A toy crane's turntable is driven from its centre by this gear. Heights are from the unit's underside.
- A motor shaft passes right through: a cross of 2 mm webs, 6.1 mm over the tips. A child pushes it in by hand.
- Two nylon idlers, module 1, 20 degrees, 42 teeth with a profile shift of -0.3, stand 27 mm from the axis on opposite sides. Their teeth lie from 6.6 to 11.6 mm.
- Below, the gear runs in a fixed ABS bearing of 8.6 mm bore, up to 4 mm high.
- Above, it centres the turning lid, which is acetal and has an 8.8 mm bore from 15.7 to 17.5 mm.
- It turns at up to 110 rpm, greased. A push on the boom puts 0.24 N m on it.
- One per crane, 20,000 a year.

The idlers settle the teeth. A centre distance of 27 mm less their 21 mm pitch radius leaves 6 mm, so 12 teeth at module 1. That few teeth would be undercut. A shift of +0.3 avoids it, and matches the idlers' -0.3, so the distance stays.

I mould the gear in acetal, which slides well in the ABS bearing and against nylon. The lid is acetal too, and that pair wears and squeaks when dry, so the upper journal must be greased. The teeth run from 6 to 12.2 mm, about 0.6 mm past the idlers at each end, so axial play costs no contact.

Journals of 8.4 mm run in the bearing and in the lid. Between them the body is thicker, and its shoulders locate the gear endwise with 0.2 mm below and 0.4 mm above. The cross bore grips two of the shaft's tips by 0.06 mm and clears the webs by 0.08 mm. The hub bends slightly oval instead of stretching, which a child's hand can manage, and the flanks carry the torque.

The part in CadQuery (millimetres):

```python
"""Sun gear. It runs in the fixed bearing, centres the lid, and takes the cross shaft right through."""

import math
import cadquery as cq

DRAFT = 0.55
SHAFT_D, SHAFT_WEB = 6.1, 2
SHAFT_GRIP, FLANK_PLAY, TIP_PLAY = 0.06, 0.08, 0.1
END_PLAY = 0.2
RING_H = 17.5
RING_WALL = 1.8
RING_ROOF = RING_H - RING_WALL
RING_MODULE = 1
SUN_TEETH = 12
RING_BACKLASH = 0.12
SUN_Z = (6, 12.2)
TRACK_Z = (4, 5.8)
JOURNAL_D = 8.4
SHIFT = 0.3


def polar(r, degrees):
    return r * math.cos(math.radians(degrees)), r * math.sin(math.radians(degrees))


def turned(*profile):
    """A solid of revolution about Z through (radius, z) points."""
    return cq.Workplane("XZ").polyline(profile).close().revolve(360, (0, 0, 0), (0, 1, 0))


def cross_bore(length):
    """The bore that grips a cross shaft by its tips on X, and drives it by its flanks: narrowest in the middle, with draft toward both mouths."""
    width = SHAFT_WEB + FLANK_PLAY
    grip = (SHAFT_D - SHAFT_GRIP) / 2
    spread = length / 2 * math.tan(math.radians(DRAFT))
    mouth = cq.Workplane("XY", origin=(0, 0, -length / 2))
    tips = cq.Solid.makeCone(grip + spread, grip, length / 2, pnt=cq.Vector(0, 0, -length / 2))
    half = (
        mouth.rect(SHAFT_D + 2 * spread, width + 2 * spread)
        .extrude(length / 2, taper=DRAFT)
        .intersect(cq.Workplane(obj=tips))
        .union(
            mouth.rect(width + 2 * spread, SHAFT_D + TIP_PLAY + 2 * spread)
            .extrude(length / 2, taper=DRAFT)
        )
    )
    return half.mirror("XY", union=True)


def tooth_points(module, teeth, shift, backlash, addendum):
    """(radius, half angle) of an involute flank: root, start of the involute, middle, tip."""
    pitch, pressure = module * teeth / 2, math.radians(20)
    base, root, tip = pitch * math.cos(pressure), pitch + module * (shift - addendum - 0.25), pitch + module * (shift + addendum)
    involute = lambda a: math.tan(a) - a
    half = lambda r: math.degrees((module * (math.pi / 2 + 2 * shift * math.tan(pressure)) - backlash) / (2 * pitch) + involute(pressure) - involute(math.acos(min(base / r, 1))))
    start = max(base, root)
    return [(r, half(r)) for r in (root, start, (start + tip) / 2, tip)]


def gear(module, teeth, shift, backlash, z0, z1, addendum=1):
    """A spur gear from z0 to z1, with a tooth on +X."""
    root, start, middle, tip = tooth_points(module, teeth, shift, backlash, addendum)
    step = 360 / teeth
    outline = cq.Workplane("XY", origin=(0, 0, z0)).moveTo(*polar(root[0], -root[1]))
    for i in range(teeth):
        at = lambda r, a: polar(r, i * step + a)
        outline = (
            outline.lineTo(*at(start[0], -start[1]))
            .threePointArc(at(middle[0], -middle[1]), at(tip[0], -tip[1]))
            .lineTo(*at(*tip))
            .threePointArc(at(*middle), at(*start))
            .lineTo(*at(*root))
            .threePointArc(at(root[0], step / 2), at(root[0], step - root[1]))
        )
    return outline.close().extrude(z1 - z0)


(low, high), r, under, over = SUN_Z, JOURNAL_D / 2, TRACK_Z[0] + END_PLAY, RING_ROOF - 2 * END_PLAY
body = turned((0, 0.4), (r - 0.3, 0.4), (r, 0.7), (r, under), (r + 0.7, under), (r + 0.8, RING_H / 2), (r + 0.7, over), (r, over), (r, RING_H - 0.7), (r - 0.3, RING_H - 0.4), (0, RING_H - 0.4))

result = (
    gear(RING_MODULE, SUN_TEETH, SHIFT, RING_BACKLASH, low, high)
    .union(body)
    .cut(cross_bore(RING_H).translate((0, 0, RING_H / 2)))
)
```
